Vials in our sampler's removable carousel stand on this floor. 24 of them, 27.5 mm across, and three bottles, 47.5 mm across, are centred on a 160 mm radius; together they weigh 1.7 kg. Discs above keep them upright. A needle can press down with 100 N on any one of them.

In the middle a hub stands on the floor. Its 68 mm spigot reaches 3 mm down, its flange is 94 mm across, and it has four M4 threads on a 41 mm radius at 45°. Six spacers, also fixed by M4 screws from below, stand on a 116 mm radius, the first at 18° and then every 60°.

The fixed deck is only 2 mm below the floor's underside, and a fixed foot begins 196 mm from the axis. People carry the carousel by hand, and solvents get spilt on it. Quantity: 150 a year.

With 2 mm to the deck, nothing may hang below the floor. All ten screw holes are therefore countersunk from underneath for flat heads. That takes 2.2 mm of depth, so the sheet is 4 mm thick.

Stiffness also has to suit that gap. Treated as a strip 200 mm wide from the hub's flange to the vial, 100 N over 113 mm bends it about 0.6 mm.

The disc is 360 mm across. Vials reach a radius of 173.75 mm and stand fully on it. The larger bottles overhang by under 4 mm, with their centres well inside, and the rim stays 16 mm from the fixed foot.

It is laser-cut from 5052 aluminium to keep the carried weight low. The centre bore is 68.2 mm to locate the hub. Holes are countersunk in a jig, a router breaks the edges that hands hold, and the disc is anodised black.

CAD program (build123d, mm):

```python
"""Floor disc."""

import math
from build123d import *

UP = (0, 0, 1)
DOWN = (0, 0, -1)
HANGS = (Align.CENTER, Align.CENTER, Align.MAX)


def polar(radius, angle):
    return radius * math.cos(math.radians(angle)), radius * math.sin(math.radians(angle))


def circle_of(radius, count, start=0):
    return [polar(radius, start + 360 * k / count) for k in range(count)]


CLEAR = {3: 3.4, 4: 4.5, 5: 5.5, 6: 6.6}
SINK = {3: 6.72, 4: 8.96}  # ISO 10642 heads
tray_d = 360
tray_t = 4
spacers = circle_of(116, 6, 18)
hub_d = 68
hub_screws, tray_bore = circle_of(41, 4, 45), hub_d + 0.2


def facing(x, y, z, way=UP, across=None):
    """A place whose z points along way."""
    return Location(Plane((x, y, z), x_dir=across, z_dir=way))


def level(points, z, way=UP, x=0):
    return [facing(x + px, py, z, way) for px, py in points]


def sink(places, top, bottom):
    """A 90 degree countersink or lead-in."""
    with Locations(*places):
        Cone(bottom / 2, top / 2, (top - bottom) / 2, align=HANGS, mode=Mode.SUBTRACT)


def pierce(points, d):
    with Locations(*points):
        Circle(d / 2, mode=Mode.SUBTRACT)


with BuildPart() as disc:
    with BuildSketch():
        Circle(tray_d / 2)
        pierce([(0, 0)], tray_bore)
        pierce(spacers + hub_screws, CLEAR[4])
    extrude(amount=tray_t)
    sink(level(spacers + hub_screws, 0, DOWN), SINK[4], CLEAR[4])

result = disc.part
```
